Four keys of a pocket scale, to be fitted by hand as one piece. Origin on the table at the case's centre; y rearward, z up; mm.
- Case openings: 12.8×6.9, pitch 13.6, centred on y −45.6, with 0.2 more room in front. The outer rear corners are rounder.
- Case surface: z 13.3 back from y −43; forward of that it curves down to z 10.2 at y −54.5. Keys stand about 0.5 proud.
- Circuit board: top z 6.8. Under each key a snap dome peaks at z 7.15 and clicks at 1.6 N over 0.25.
- Case pegs: 1.4 thick at (±25.9,−37), with shoulders at z 8.95.
- Display glass: underside z 9, from y −38.5 back. Its light guide starts at y −36.9, x ±24.
- A press takes under 4 N, and the key returns by itself.
- Our tools have no side cores.

Each key needs its own spring, yet the set must go in at once. I mould caps, arms and bar together in ABS.

The bar is 1.6 mm wide and fills z 6.8 to 8.8, between the board and the pegs' shoulders, with 0.15 mm of play. An eye at each end slips over a peg. It passes under the glass by 0.2 mm.

From the bar, an arm 1.7 mm wide and 1.1 thick runs to each cap, with about 3.5 mm free to bend. At the cap's centre it gives about 4.7 N/mm. A stroke of 0.25 mm therefore adds 1.2 N to the dome's 1.6, and the total of 2.8 N stays under the limit.

The caps are hollow with 1 mm walls, open below, so the core pulls straight out. Their tops follow the curve of the case, 0.5 mm above it. A stem under each cap, 1.8 mm thick at its root, ends at z 7.15, just on the dome.

The part in CadQuery (millimetres):

```python
"""Key strip."""

import cadquery as cq

WIDTH = 64
LENGTH = 115
LEDGE = 9
DECK = 13.3
DRAFT = 1
PLAY = 0.2
DECK_L = 109
NOSE_Y, NOSE_Z = -43, 10.2  # the deck curves down from NOSE_Y to the height NOSE_Z at its front
BOARD_TOP = 6.8
KEY_W, KEY_L, KEY_PITCH, KEY_Y, KEY_PROUD, KEY_R, KEY_END_R = 12.3, 6.4, 13.6, -45.6, 0.5, 0.7, 1.8
KEY_XS = [(i - 1.5) * KEY_PITCH for i in range(4)]
KEY_WALL, KEY_FOOT, STEM_D = 1, 7.7, 1.8
ARM_W, ARM_T = 1.7, 1.1
BAR_W, BAR_Y, BAR_TOP = 1.6, -38, KEY_FOOT + ARM_T
PEG_D = 1.4
EYE_D = 3.5
PEGS = [(s * 25.9, -37) for s in (-1, 1)]
DOME_T = 0.1
DOME_TRAVEL = 0.25


def under_deck(rise):
    """All that lies under the deck's surface, when that is raised by rise."""
    return (
        cq.Workplane("YZ")
        .moveTo(LENGTH / 2, DECK + rise)
        .lineTo(NOSE_Y, DECK + rise)
        .tangentArcPoint((-DECK_L / 2, NOSE_Z + rise), relative=False)
        .lineTo(-DECK_L / 2, 0)
        .lineTo(LENGTH / 2, 0)
        .close()
        .extrude(WIDTH / 2, both=True)
    )


def key_outlines(grow, r, end_r):
    """The four keys in plan, at their foot; the row's rear corners have the radius end_r."""
    row = cq.Workplane("XY", origin=(0, 0, KEY_FOOT))
    front, rear = KEY_Y - KEY_L / 2 - grow, KEY_Y + KEY_L / 2 + grow
    for x in KEY_XS:
        left, right = x - KEY_W / 2 - grow, x + KEY_W / 2 + grow
        left_r = end_r if x == KEY_XS[0] else r
        right_r = end_r if x == KEY_XS[-1] else r
        row = (
            row.moveTo(left + r, front)
            .lineTo(right - r, front)
            .tangentArcPoint((r, r))
            .lineTo(right, rear - right_r)
            .tangentArcPoint((-right_r, right_r))
            .lineTo(left + left_r, rear)
            .tangentArcPoint((-left_r, -left_r))
            .lineTo(left, front + r)
            .tangentArcPoint((r, -r))
            .close()
        )
    return row


caps = (
    key_outlines(0.08, KEY_R + 0.08, KEY_END_R + 0.08)
    .extrude(DECK + 1 - KEY_FOOT, taper=DRAFT)
    .intersect(under_deck(KEY_PROUD))
)
caps = (
    caps.edges()
    .filter(lambda e: e.BoundingBox().zmin > LEDGE and abs(e.Center().y - NOSE_Y) > 0.01)
    .fillet(0.3)
)

key_hollows = (
    key_outlines(-KEY_WALL, KEY_R, KEY_R)
    .extrude(DECK - KEY_FOOT, taper=DRAFT)
    .intersect(under_deck(KEY_PROUD - KEY_WALL))
)

rear = KEY_Y + KEY_L / 2 - KEY_WALL / 2
spring_arms = (
    cq.Workplane("XY", origin=(0, rear, KEY_FOOT))
    .pushPoints([(x, 0) for x in KEY_XS])
    .box(ARM_W, BAR_Y - rear, ARM_T, centered=(True, False, False))
)

stems = (
    cq.Workplane("XY", origin=(0, 0, DECK - KEY_PROUD))
    .pushPoints([(x, KEY_Y) for x in KEY_XS])
    .circle(STEM_D / 2)
    .extrude(BOARD_TOP + DOME_TRAVEL + DOME_T - (DECK - KEY_PROUD), taper=DRAFT)
)

bar = cq.Workplane("XY", origin=(0, BAR_Y, BOARD_TOP)).box(
    2 * PEGS[1][0], BAR_W, BAR_TOP - BOARD_TOP, centered=(True, True, False)
)
peg_plane = cq.Workplane("XY", origin=(0, 0, BOARD_TOP))
eyes = peg_plane.pushPoints(PEGS).circle(EYE_D / 2).extrude(BAR_TOP - BOARD_TOP)
peg_holes = (
    cq.Workplane("XY", origin=(0, 0, BOARD_TOP))
    .pushPoints(PEGS)
    .circle((PEG_D + PLAY) / 2)
    .extrude(BAR_TOP - BOARD_TOP)
)

result = (
    caps.union(spring_arms)
    .cut(key_hollows)
    .union(stems)
    .union(bar)
    .union(eyes)
    .cut(peg_holes)
)
```
